A drone's legs plug into sockets in its frame. Hard guides carry the landing loads, but with the play they need, a leg would buzz in flight. Put a cushion on each side of the leg's head to keep it quiet.

Take the socket's floor as z = 0 and the aircraft's centre as x = 0. The gap between head and socket wall is 5.0 mm. It is free from x = 63 to 90.6, where the socket opens, and from z = 4.3 to 21.8 between the guides.

The head is 31 mm wide, slides in along x between guides 31.2 mm apart and has a nose tapered to 26.6 mm. It is pulled out and pushed in by hand at every job, so the cushion must not be dragged along or make this hard work. The sockets drain, so it will get wet. Two to a socket makes 2,400 a year.

The cushion only has to press lightly and always, so I use soft closed-cell EPDM foam, which soaks up no water, cut from sheet by laser. At 7 mm thick it is squeezed to 5 in the gap, or 29 %.

The way in is tight. The socket is 41 mm wide at its mouth, so two cushions leave 27 mm between them. The head's 26.6 mm nose has only 0.2 mm a side there, and the guides let it come in up to 2.3 mm off centre. It would then butt against a square end by up to 2.1 mm and could peel the cushion off. So the end at the mouth has a bevel on the side toward the head, 2.5 mm deep and 5 mm long, cut with a slanted blade. That leaves 4.5 mm of foam at the end, where the nose has at least 4.9 mm, and the nose's taper then spreads the rest. A thicker pad would catch the nose even more. Once the head is home, only the last 1 mm of the bevel stands clear of it. Turned over, the same cushion fits the opposite wall.

In outline it is 18 × 17.1 mm. It fills nearly the whole height between the guides, which stop it from creeping up or down, and ends at x = 90, just inside the mouth. Corners with a 4 mm radius give a sliding head no sharp tip to peel up. The flat back leaves the full face for bonding to the socket's wall.

CAD program (build123d, mm):

```python
"""Leg cushion, drawn lying flat: x runs as in the brief, y is the height, with the socket's floor at y = 240, and z is the thickness."""

import math
from build123d import *

LEG_ROOM_Z0 = 240
LEG_ROOM_Z1 = 264.5
HEAD_U1 = 90
GUIDE_H = 2.2
CUSHION_T = 7  # squeezed to 5 beside the leg head
BEVEL_L, BEVEL_DEEP = 5, 2.5  # at the socket's mouth, where the head's nose comes in up to 2.3 off centre


def slope(degrees):
    return math.tan(math.radians(degrees))


def rectangle(x0, x1, y0, y1):
    return [(x0, y0), (x1, y0), (x1, y1), (x0, y1)]


def inset(points, by):
    """A polygon with every side moved inward."""
    sides = list(zip(points, points[1:] + points[:1]))
    way = math.copysign(1, sum(a[0] * b[1] - b[0] * a[1] for a, b in sides))
    normals = [Vector(a[1] - b[1], b[0] - a[0]).normalized() * way for a, b in sides]
    moves = [(m + n) * (by / (1 + m.dot(n))) for m, n in zip(normals[-1:] + normals[:-1], normals)]
    return [(p[0] + m.X, p[1] + m.Y) for p, m in zip(points, moves)]


def prism(points, h0, h1, draft=0, radius=0, plane=Plane.XY, mode=Mode.ADD):
    """An outline at height h0, extruded to h1; it narrows by draft, and radius rounds its corners."""
    with BuildPart() as body:
        for h, lean in ((h0, 0), (h1, abs(h1 - h0) * slope(draft)))[:2 if draft else 1]:
            with BuildSketch(plane.offset(h)) as outline:
                with BuildLine():
                    Polyline(*inset(list(points), lean), close=True)
                make_face()
                if radius:
                    fillet(outline.vertices(), radius - lean)
        if draft:
            loft(ruled=True)
        else:
            extrude(amount=h1 - h0, dir=plane.z_dir)
    add(body.part, mode=mode)


def leg_cushion_outline():
    return rectangle(72, HEAD_U1, LEG_ROOM_Z0 + 4.5, LEG_ROOM_Z1 - GUIDE_H - 0.7)


with BuildPart() as cushion:
    prism(leg_cushion_outline(), 0, CUSHION_T, radius=4)
    split(bisect_by=Plane((HEAD_U1 - BEVEL_L, 0, CUSHION_T), z_dir=(BEVEL_DEEP, 0, BEVEL_L)), keep=Keep.BOTTOM)  # bevel toward the head; the back at z = 0 is glued

result = cushion.part
```
